- Inner face of a tray robot's left pillar; hides frame and leads, carries lamps and a speaker. 2,000 a year.
- Datum: x from the robot's centre plane, y rearward from the wheel axle, z from the floor.
- Trays: sides at x 201, undersides at z 505, 709 and 913, middles at y 10, 25 and 40, 16 mm high.
- Under each tray a steel tongue 134 x 3 mm comes through. Its ears face inward at x 208, with M3 threads ±37 mm from the tray's middle, 10 mm above its underside.
- Outer cover: meets this part at x 218, from z 502 to 1,065. Front edge runs from y -113 to -65, rear edge from 120 to 155. Five screw bosses end at x 219: one at each tray's middle, 10 mm above its underside, and two at (y, z) = (-38, 1,024) and (132, 1,024).
- Lamp per tray: lens 102 x 20 mm, 40 mm above the underside and 8 mm behind the tray's middle; its board lies at x 213 to 214.6, with two screw holes 36 mm apart, 18 mm above the lens's middle and centred 2 mm behind the tray's middle.
- Speaker: 40 mm square, 33 mm hole pitch, at y 50, z 998; its 0.8 mm flange lies at x 213.8 to 214.6.
- Food splashes, wiping, hands.

So many fixings on one long surface call for a moulding: black ABS, 2.5 mm thick.

The flat face lies at x 202, 1 mm from the trays. Toward front and rear it bevels back over 45 mm to meet the cover's edges. Three slots, 136 x 6 mm, let the tray tongues through; the lowest is open at the bottom.

Six screw pockets rest on the steel ears, so the frame places the liner. Their heads lie sunk behind the trays' rims. Five more pockets take the screws that pull the outer cover on, so nothing shows outside.

Lamp windows are 102.4 x 20.4 mm with a flared bezel. Lamp boards and speaker screw to cored bosses on the back. A ring of 39.6 mm bore runs up to the speaker's flange and shuts the cone's front off from its back; without it the bass would cancel. In front, 37 slots of 4 x 2.2 mm form the grille, small enough to keep fingers out.

CAD program (FreeCAD, mm):

```python
"""Left liner."""

import math
import FreeCAD as App
import Part
from FreeCAD import Vector

THIN_WALL = 2.5
DRAFT = 0.7
SEAM = 0.6  # shadow gap between two shells
CLEAR = {2.9: 3.2, 3: 3.4, 3.5: 4.0, 4: 4.5, 4.2: 4.8, 5: 5.5, 6: 6.6}  # clearance holes
PILOT = {2.9: 2.3, 3.5: 2.8, 4.2: 3.4}  # cored holes for thread-forming screws
LINER_HOLE = 4  # M3 screws in a shell have play for shrinkage and heat
POCKET_WALL = 2
SIDES = (1, -1)  # the robot's left, then its right
PILLAR_Z = 460
EDGE_X = 218
LINER_X = 202
EDGE_Y, FRONT_LEAN, REAR_LEAN = 117, 4.9, 3.6  # the edges at PILLAR_Z, and how they lean back
LEAN = 4.2
U_Z, U_TIGHT_R, U_WIDE_R, U_TURN = 332, 92, 450, 72  # the opening: its lowest point, two radii and where they meet
LINER_BEVEL = 45
RIM_H = 3
TRAY_Z, TRAY_STEP, TRAYS = 505, 204, 3  # underside of the lowest tray
TRAY_LEVELS = [TRAY_Z + k * TRAY_STEP for k in range(TRAYS)]
TRAY_H = 16
FRAME_SHIFT = 6  # trays and uprights stand this far behind a pillar's middle
LINER_Z, HEAD_Z = TRAY_Z - 1, 1066
LAMP_ABOVE, LAMP_SHIFT, LAMP_L, LAMP_H = 40, 6, 102, 20
LAMP_BEZEL = 2
LAMP_SLIT_L = 22
LAMP_SLIT_UP = 15
LAMP_SCREW_PITCH, LAMP_SCREW_UP, LINER_SCREW_X = 36, 18, 214.6
SPEAKER_Z, SPEAKER_SHIFT = 998, 4
GRILLE_ROWS, GRILLE_PITCH, GRILLE_HOLE, GRILLE_PANEL = (3, 4, 5, 4, 5, 4, 5, 4, 3), (7.2, 4), (4, 2.2), 52
BAFFLE_BORE, BAFFLE_WALL = 39.6, 1.4  # a ring shuts the cone's front off from its back
COVER_SCREW_Z, COVER_SCREW_SPREAD, COVER_BOSS_X = 1024, 85, 219
LINER_SCREW_UP, LINER_SCREW_SPREAD = 10, 37  # behind the trays' rims
SHEET = 3.04
UPRIGHT_X = 211
ADAPTER_L = 134
BOARD_T = 1.6
SPEAKER_FLANGE = 0.8
SPEAKER_FRAME_PITCH = 33  # between the screw holes, both ways


def tan(degrees):
    return math.tan(math.radians(degrees))


def polar(radius, degrees):
    return radius * math.cos(math.radians(degrees)), radius * math.sin(math.radians(degrees))


def frame_y(z):
    """Middle between a pillar's two uprights at height z."""
    return FRAME_SHIFT + (z - PILLAR_Z) * tan(LEAN)


def tray_y(level):
    return frame_y(level + TRAY_H)


def edge_y(z):
    """Front and rear edge of a pillar at height z."""
    return -EDGE_Y + (z - PILLAR_Z) * tan(FRONT_LEAN), EDGE_Y + (z - PILLAR_Z) * tan(REAR_LEAN)


def oblong(middle, length, width, radius):
    """A rounded rectangle square to X, with its length along Y."""
    turns = []
    for u, v, start in ((1, 1, 0), (-1, 1, 90), (-1, -1, 180), (1, -1, 270)):
        centre = middle + Vector(0, u * (length / 2 - radius), v * (width / 2 - radius))
        turns.append([centre + Vector(0, *polar(radius, start + turn)) for turn in (0, 45, 90)])
    edges = []
    for turn, following in zip(turns, turns[1:] + turns[:1]):
        edges.append(Part.Arc(*turn).toShape())
        edges.append(Part.LineSegment(turn[2], following[0]).toShape())
    return Part.Wire(edges)


def peg(seat, diameter, length, draft=DRAFT):
    """A drafted round that starts on the seat and grows along -X."""
    return Part.makeCone(diameter / 2, diameter / 2 + length * tan(draft), length, seat, Vector(-1, 0, 0))


def pad(seat, length, width, radius, height, draft):
    """A drafted oblong that starts on the seat and grows along -X."""
    grow = height * tan(draft)
    start = oblong(seat, length, width, radius)
    end = oblong(seat - Vector(height, 0, 0), length + 2 * grow, width + 2 * grow, radius + grow)
    return Part.makeLoft([start, end], True, True)


def pocket(seat, length, skin, bore):
    """A screw pocket that stands on its seat: the outside with skin 0, the bore with skin 1."""
    return peg(seat - Vector(skin * THIN_WALL, 0, 0), bore + 2 * POCKET_WALL * (1 - skin), length)


def screw_hole(seat, diameter):
    return peg(seat + Vector(0.5, 0, 0), diameter, THIN_WALL + 1)


def boss(seat, screw, length):
    """A cored boss for a thread-forming screw, from its tip on the seat."""
    return peg(seat, 2.1 * screw, length, 0.6).cut(peg(seat, PILOT[screw], length, -0.55))


U_TIGHT = (EDGE_X - U_WIDE_R + polar(U_WIDE_R - U_TIGHT_R, U_TURN - 90)[0], U_Z + U_TIGHT_R)  # centres of the opening's arcs
U_WIDE = (EDGE_X - U_WIDE_R, U_TIGHT[1] - polar(U_WIDE_R - U_TIGHT_R, U_TURN - 90)[1])


def u_point(turn, inset=0):
    """The opening's edge (x, z) where it has turned so many degrees up from level."""
    (x, z), radius = (U_TIGHT, U_TIGHT_R) if turn <= U_TURN else (U_WIDE, U_WIDE_R)
    across, up = polar(radius - inset, turn - 90)
    return x + across, z + up


def opening(inset=0):
    """The left half of the U-shaped passage from front to rear, which parts white from black."""
    def spot(x, z):
        return Vector(x, -400, z)

    def edge(turn):
        return spot(*u_point(turn, inset))

    low = spot(0, U_Z + inset)
    edges = [
        Part.LineSegment(low, edge(0)).toShape(),
        Part.Arc(edge(0), edge(U_TURN / 2), edge(U_TURN)).toShape(),
        Part.Arc(edge(U_TURN), edge(80), edge(90)).toShape(),
    ]
    edges += Part.makePolygon([edge(90), spot(EDGE_X - inset, 1400), spot(0, 1400), low]).Edges
    return Part.Face(Part.Wire(edges)).extrude(Vector(0, 800, 0))


def lining(rim, way, z, rise, bevel, inset):
    """A section of the black lining from one rim: a lip, a bevel, and a long flat that stands rise off the opening's edge."""
    def spot(y, height):
        return Vector(EDGE_X - height, y, z)

    foot = rim + way * 1.2 * inset
    lip = [spot(foot - way * 0.8, -8), spot(foot + way * 0.4, RIM_H - 0.55 * inset)]
    shoulder = [spot(rim + way * run, rise - inset) for run in (bevel / 2 + inset / 4, bevel)]
    curve = Part.BezierCurve()
    curve.setPoles([lip[1]] + shoulder)
    edges = [Part.LineSegment(*lip).toShape(), curve.toShape()]
    edges += Part.makePolygon([shoulder[1], spot(rim + way * 400, rise - inset), spot(rim + way * 400, -8), lip[0]]).Edges
    return Part.Face(Part.Wire(edges))


COVER_SCREWS = [(frame_y(COVER_SCREW_Z) + s * COVER_SCREW_SPREAD, COVER_SCREW_Z) for s in SIDES] + [(tray_y(z), z + LINER_SCREW_UP) for z in TRAY_LEVELS]
COVER_SEATS = [Vector(COVER_BOSS_X, y, z) for y, z in COVER_SCREWS]


def liner_body(inset, past=0):
    """The lining drawn up a pillar, between its two leaning edges."""
    bottom, top = LINER_Z - SHEET + SEAM - past, HEAD_Z - SEAM + past
    front, rear = [
        lining(low, way, bottom, EDGE_X - LINER_X, LINER_BEVEL, inset).extrude(Vector(0, high - low, top - bottom))
        for low, high, way in zip(edge_y(bottom), edge_y(top), (1, -1))
    ]
    return front.common(rear)


LAMPS = [(frame_y(z + LAMP_ABOVE), z + LAMP_ABOVE) for z in TRAY_LEVELS]
SPEAKER_Y = frame_y(SPEAKER_Z) + SPEAKER_SHIFT
LAMP_SCREWS = [(y + s * LAMP_SCREW_PITCH / 2, z + LAMP_SCREW_UP) for y, z in LAMPS for s in SIDES]
SPEAKER_SCREWS = [(SPEAKER_Y + s * SPEAKER_FRAME_PITCH / 2, SPEAKER_Z + t * SPEAKER_FRAME_PITCH / 2) for s in SIDES for t in SIDES]
LINER_SEATS = [Vector(UPRIGHT_X - SHEET, tray_y(z) + s * LINER_SCREW_SPREAD, z + LINER_SCREW_UP) for z in TRAY_LEVELS for s in SIDES]
LINER_POCKETS = [(seat, 8, CLEAR[3.5]) for seat in COVER_SEATS] + [(seat, 9, LINER_HOLE) for seat in LINER_SEATS]


def liner_openings():
    """Lamp windows with their bezels, a blind groove 0.5 mm deep over the top one, slots for the tray adapters and the speaker's grille."""
    back, (across, up), (slit_y, slit_z) = LINER_X + THIN_WALL + 0.5, GRILLE_PITCH, LAMPS[-1]
    grille = [((k - (count - 1) / 2) * across, (row - len(GRILLE_ROWS) // 2) * up) for row, count in enumerate(GRILLE_ROWS) for k in range(count)]
    return [
        *[pad(Vector(back, y + LAMP_SHIFT, z), LAMP_L + 0.4, LAMP_H + 0.4, LAMP_H / 2 - 0.3, 4, 8) for y, z in LAMPS],
        *[pad(Vector(LINER_X + LAMP_BEZEL * tan(35), y + LAMP_SHIFT, z), LAMP_L + 0.4, LAMP_H + 0.4, LAMP_H / 2 - 0.3, 2, 55) for y, z in LAMPS],
        pad(Vector(LINER_X + 0.5, slit_y + LAMP_SHIFT, slit_z + LAMP_SLIT_UP), LAMP_SLIT_L, 1, 0.4, 1, 10),
        *[pad(Vector(back, tray_y(z), z - SHEET / 2), ADAPTER_L + 2, SHEET + 3, 0.5, 4, 3) for z in TRAY_LEVELS],
        *[pad(Vector(back, SPEAKER_Y + u, SPEAKER_Z + v), *GRILLE_HOLE, 1, 4, 2) for u, v in grille],
    ]


def speaker_baffle():
    """A ring from the liner's back up to the speaker's flange."""
    seat = Vector(LINER_SCREW_X - SPEAKER_FLANGE, SPEAKER_Y, SPEAKER_Z)
    length = seat.x - LINER_X - 2
    return peg(seat, BAFFLE_BORE + 2 * BAFFLE_WALL, length, 0.6).cut(peg(seat, BAFFLE_BORE, length, -0.6))


def make_left_liner():
    liner = liner_body(0).cut(liner_body(THIN_WALL, 1)).common(opening(SEAM / 2))
    room = liner_body(1)
    liner = liner.fuse([pocket(seat, 20, 0, bore).common(room) for seat, bore, _ in LINER_POCKETS]).removeSplitter()
    bores = [pocket(seat, 20, 1, bore) for seat, bore, _ in LINER_POCKETS]
    liner = liner.cut(bores + [screw_hole(seat, hole) for seat, _, hole in LINER_POCKETS])
    for spots, tip in ((LAMP_SCREWS, LINER_SCREW_X - BOARD_T), (SPEAKER_SCREWS, LINER_SCREW_X - SPEAKER_FLANGE)):
        liner = liner.fuse([boss(Vector(tip, y, z), 2.9, tip - LINER_X - 2) for y, z in spots]).removeSplitter()
    liner = liner.fuse(speaker_baffle()).removeSplitter()
    liner = liner.cut(pad(Vector(LINER_X + 0.4, SPEAKER_Y, SPEAKER_Z), GRILLE_PANEL, GRILLE_PANEL, 9, 1, 5))
    return liner.cut(liner_openings()).removeSplitter()


result = make_left_liner()
Part.show(result)
```
